Two posts of a conveyor stand need a tie that keeps them upright when someone pushes the bed sideways with 200 N, 622 mm above the floor. The posts are channels facing each other, 484.6 mm apart between their webs and 70.8 mm wide between their flanges, which reach 35.4 mm inward from the web. Each web has two 6.2 mm holes, 20 mm apart and 331 mm above the floor, countersunk to 9.8 mm on the outside. A sliding leg covers the outside of the posts, so nothing may stand out there. The stand is used indoors; 16,000 ties a year, with as little welding as possible.

With feet that hardly resist turning, each post passes 100 N × 622 mm = 62 N·m into the tie. End tabs alone could not take that: 44 mm wide and 2.7 mm thick, they would see over 1,100 MPa.

So the tie is a channel, 70 mm wide and 28 mm deep, whose flanges enter the posts and lap their flanges by about 27 mm. Short welds on the laps carry the moment, and the channel itself then sees about 62,000 / 1,100 mm³ = 56 MPa.

The tabs fold the other way, upward, and lie flat on the post webs. Two rivets through each, set flush in the posts' countersinks, locate the frame before welding. The flanges end 8 mm short of the tabs' outer faces, which leaves room for both folds. All of it comes from 2.7 mm galvanised coil in one progressive die, with the tabs' corners rounded to 3 mm.

The part in build123d (millimetres):

```python
"""Cross tie, drawn upside down: z = 0 is the back's upper face in the stand, 316 mm above the floor.
The flanges point to +z and lap those of the uprights; the end tabs point the other way."""

from build123d import *

SHEET = 2.7  # 12 gauge; every bend has an inside radius of one thickness
CORNER = 3
CROSS_W, CROSS_DEPTH = 70, 28
RELIEF = 8  # the flanges end this far short of the tabs' outer faces
STAND_W = 490  # over the uprights
TIE_TAB_W = 44
TIE_TAB_H = 28
TIE_HOLE = 6.2
TIE_HOLES = 20
TIE_HOLE_H = 15
TIE_L = STAND_W - 2 * SHEET
ON_EDGE = (Align.CENTER, Align.MIN)


def channel_section(width, depth, t):
    """A formed U, its back on the x axis."""
    with BuildSketch() as section:
        RectangleRounded(width, 2 * depth, 2 * t, align=ON_EDGE)
        offset(amount=-t, mode=Mode.SUBTRACT)
        Rectangle(width, depth, align=ON_EDGE, mode=Mode.INTERSECT)
    return section.sketch


with BuildPart() as tie:
    with BuildSketch(Plane.YZ):
        add(channel_section(CROSS_W, CROSS_DEPTH, SHEET))
    extrude(amount=TIE_L / 2 - RELIEF, both=True)
    with BuildSketch(Plane.XZ):
        with Locations((0, SHEET)):
            add(channel_section(TIE_L, TIE_TAB_H + SHEET, SHEET), rotation=180)
    extrude(amount=TIE_TAB_W / 2, both=True)
    fillet(tie.edges().filter_by(Axis.X).group_by(Axis.Z)[0], CORNER)
    with BuildSketch(Plane.YZ):
        with Locations((0, -TIE_HOLE_H)), GridLocations(TIE_HOLES, 0, 2, 1):
            Circle(TIE_HOLE / 2)
    extrude(amount=TIE_L / 2, both=True, mode=Mode.SUBTRACT)

result = tie.part
```
